Behind the gear set of a small robot joint sits a carrier for the gearmotor and the input bearing. Datum is the front seat of the fixed gear ring; all depths run back towards the motor.

- **Gear ring:** 50 mm across, back face at 6, with eight 3.5 mm holes on 44 mm, every 45° from 0°. M3 screws pass through it and your part. The two at 0° and 180° have their heads on your part's back and hold the joint together; the other six go through the link too.
- **Link behind:** its face is at 8, with a 32 mm pilot bore 3 deep.
- **Bearing:** 6800 (10 × 19 × 5 mm), from 11 to 16. It takes 29 N of thrust both ways, held by a threaded M20 × 0.5 ring, 4.2 thick, in front of it.
- **Gearhead:** 16 mm across, front face at 19.2, with a 6 mm boss 1.5 high and three M2 threads on 12 mm at 60°, 180° and 300°. It gives 0.3 Nm.

The wave generator turns just in front, in a flexible cup about 36 mm across whose rim ends at 6. So within 38 mm nothing may stand forward of 6 or touch that rim. The wave generator's 14 mm hub reaches back to 11. The coupling that joins it to the gearhead has a lip, 12 mm across, that turns behind the bearing from 16 to 16.8. We make six a year.

Gear ring, bearing and gearhead must share one axis, so all three seats are turned in one piece of 7075-T6.

The flange is 53 across and 2 thick. A lip 1.5 high fits round the gear ring, and a 31.97 mm pilot, 2 long, centres the joint in its link. Through the eight 3.4 mm holes, two screws hold the joint together and six clamp it to the link.

From there a can, 23 across, runs back to the gearhead. It holds the 19 mm bearing seat with a shoulder at 16 that touches only the outer ring, then the M20 × 0.5 thread. The can's wall is thinnest at the thread's relief, 1.4 mm, which is ample for 29 N.

The rear plate is 2 thick, with a 6 mm hole for the gearhead's boss. Its front, at 17.2, stays 0.4 mm clear of the coupling's lip. Its three M2 screws are countersunk from the front, before the bearing goes in, and just fit inside the 17 mm opening. The front is relieved by 0.5 mm within 38 mm to keep clear of the flexible cup's rim.

CAD program (FreeCAD, mm):

```python
"""Small motor carrier. z = 0 is the front seat of the gear ring (the circular spline), and depths run towards -z.

Sizes of the scale, sensor board, seal and output bearings belong to the rest of the joint and don't shape this part."""

import FreeCAD as App
import Part
from FreeCAD import Vector
import math

CLEAR = {1.6: 1.8, 2: 2.4, 2.5: 2.9, 3: 3.4, 4: 4.5, 5: 5.5, 6: 6.6, 8: 9}  # ISO 273 medium
SINK_M2 = 4.5  # head of an ISO 10642 M2
DEEP_GROOVE_W, DEEP_GROOVE_SHOULDER = 5, 1  # ball bearings 6800 and 6802
SLIP = 0.03  # taken off a pilot
LEAD = 0.4  # lead-in chamfers
LIP = 1.5  # housing and carrier each reach this far over the circular spline
CARRIER_T = 2  # flange, motor plate and pilot of the motor carrier
COUPLING_LIP, COUPLING_GAP = 0.8, 0.4  # lip behind its bearing, air behind that
RELIEF_W = 1.1  # thread relief
MOTOR_ANGLES = (60, 180, 300)  # face screws of the gearhead

spline_d, spline_w, spline_pcd, spline_holes, first_hole = 50, 6, 44, 8, 0  # cup set CSG-14-2A
hub_out = 5
input_od = 19
cup_room = 38
pilot_d, can_d, gear_boss, gear_pcd = 32, 23, 6, 12

mount = spline_w + CARRIER_T  # from the spline's seat back to the carrying link
rim_d = spline_d + 3
hub_z = -spline_w - hub_out  # back of the wave generator
input_z = hub_z - DEEP_GROOVE_W
input_nut_d = input_od + 1
input_outer_land = input_od - 2 * DEEP_GROOVE_SHOULDER
motor_z = input_z - COUPLING_LIP - COUPLING_GAP - CARRIER_T
hole_angles = [first_hole + 360 * k / spline_holes for k in range(spline_holes)]


def ring(pcd, angles):
    """Points on a bolt circle, at the given angles."""
    return [(pcd / 2 * math.cos(math.radians(a)), pcd / 2 * math.sin(math.radians(a))) for a in angles]


def chamfered(outline):
    """A closed turned outline of (diameter, z) corners; a third number chamfers that corner."""
    points = []
    for k, (d, z, *size) in enumerate(outline):
        for other in (outline[k - 1], outline[(k + 1) % len(outline)]) if size else ():
            share = size[0] / math.hypot((other[0] - d) / 2, other[1] - z)
            points.append((d + (other[0] - d) * share, z + (other[1] - z) * share))
        if not size:
            points.append((d, z))
    return points


def half_section(outline):
    points = [Vector(d / 2, 0, z) for d, z in chamfered(outline)]
    return Part.Face(Part.makePolygon(points + points[:1]))


back, plate, relief = -spline_w, motor_z + CARRIER_T, hub_z - RELIEF_W
carrier_outline = [
    (gear_boss, motor_z, 0.3), (can_d, motor_z, LEAD), (can_d, -mount - CARRIER_T),
    (pilot_d - SLIP, -mount - CARRIER_T, LEAD), (pilot_d - SLIP, -mount),
    (rim_d, -mount, 0.3), (rim_d, back + LIP, 0.3), (spline_d, back + LIP, 0.3), (spline_d, back),
    (cup_room, back), (cup_room, back - 0.5),
    (input_nut_d, back - 0.5, 0.3), (input_nut_d, hub_z), (input_nut_d + 0.2, hub_z), (input_nut_d + 0.2, relief),
    (input_od, relief), (input_od, input_z), (input_outer_land, input_z), (input_outer_land, plate), (gear_boss, plate)]

part = half_section(carrier_outline).revolve(Vector(0, 0, 0), Vector(0, 0, 1), 360)

for x, y in ring(spline_pcd, hole_angles):
    part = part.cut(Part.makeCylinder(CLEAR[3] / 2, CARRIER_T, Vector(x, y, -mount)))

sink_t = (SINK_M2 - CLEAR[2]) / 2  # 90 degree countersink
for x, y in ring(gear_pcd, MOTOR_ANGLES):
    part = part.cut(Part.makeCylinder(CLEAR[2] / 2, CARRIER_T, Vector(x, y, motor_z)))
    part = part.cut(Part.makeCone(CLEAR[2] / 2, SINK_M2 / 2, sink_t, Vector(x, y, plate - sink_t)))

result = part
Part.show(result)
```
